Under a delivery robot's deck, this member runs lengthwise and takes the bending of the mast at the front into the deck. Two are used in each robot, 1,000 a year. Datum: x from the deck's middle, forward negative; depth is measured down from the deck's underside.

- Deck plate, 5 mm steel, lies on top and must bend with it.
- Mast tongue: a steel bar whose rear face is at x = −305, against this member's end. It brings in 114 N m.
- Edge rim: inner face at x = 325.
- Cross members, 3 mm thick and 35 mm deep, pass at x = ±165. They are notched from below to half their depth.
- A cable loom passes at x = −247, 17.5 mm down, in a snap bushing for a 20 mm hole.
- Depth available: 40 mm, under which a scanner looks out.

The cable hole is the weak point, because it lies between the mast and the first cross member. A rib 35 mm deep keeps 7.5 mm above and below the 20 mm hole. Together with a 100 mm strip of the deck, that section has a modulus of about 730 mm³, so 114 N m gives 155 MPa. S235 is enough at a thickness of 3 mm, which the bushing also grips.

The rib is a plain laser-cut strip, 630 mm long, from the tongue to the rim. Two slots, 3.3 mm wide and 17.65 mm deep, are cut from the top edge at x = ±165. The cross members' solid upper halves drop into them, so the grid locates itself for welding. The slots are on the deck's side, where the plate bridges them.

CAD program (CadQuery, mm):

```python
"""Long rib, drawn flat: x from the deck's middle, y up from the rib's lower edge; the deck's underside is at y = 35."""

import math
import cadquery as cq

HARNESS = (-247, 135)  # x and y where the cable loom comes up; only x is used here
HARNESS_HOLE = 20
DECK_PLAN = (658, 452, 66, 14, 12, 0)
RIM_H = 35
RIM_T = 3
RIB_T = 3
CROSS_RIB_X = 165
SLOT_PLAY = 0.3
MAST_X = -311
MAST_T = 28
SHELF_Y = 59
MAST_WALL = 3
STRIP_T = 5
TONGUE = (16, 30)
TONGUE_X = MAST_X + MAST_T / 2 - MAST_WALL - STRIP_T - TONGUE[0] / 2


def plan_arcs(length, width, corner, side_bow, end_bow, flat):
    """Centres and radii of a bowed plan's quarter: end, corner and side, each tangent to the next."""
    side_r, end_r = (length / 2 - end_bow) ** 2 / (2 * side_bow), (width / 2 - side_bow - flat) ** 2 / (2 * end_bow)
    side, end = cq.Vector(0, width / 2 - side_r), cq.Vector(length / 2 - end_r, flat)
    apart, way = (end - side).Length, (end - side).normalized()
    along = ((side_r - corner) ** 2 - (end_r - corner) ** 2 + apart**2) / (2 * apart)
    across = math.sqrt((side_r - corner) ** 2 - along**2)
    return (end, end_r), (side + way * along - cq.Vector(-way.y, way.x) * across, corner), (side, side_r)


(END_CENTRE, END_R), _, _ = plan_arcs(*DECK_PLAN)
LONG_RIB_END = END_CENTRE.x + math.sqrt((END_R - RIM_T) ** 2 - (SHELF_Y + RIB_T) ** 2)

start = TONGUE_X + TONGUE[0] / 2
result = (
    cq.Workplane("XY")
    .moveTo(start, 0)
    .rect(LONG_RIB_END - start, RIM_H, centered=False)
    .extrude(RIB_T)
    .pushPoints([(-CROSS_RIB_X, RIM_H), (CROSS_RIB_X, RIM_H)])
    .rect(RIB_T + SLOT_PLAY, RIM_H + SLOT_PLAY)
    .cutThruAll()
    .pushPoints([(HARNESS[0], RIM_H / 2)])
    .circle(HARNESS_HOLE / 2)
    .cutThruAll()
)
```
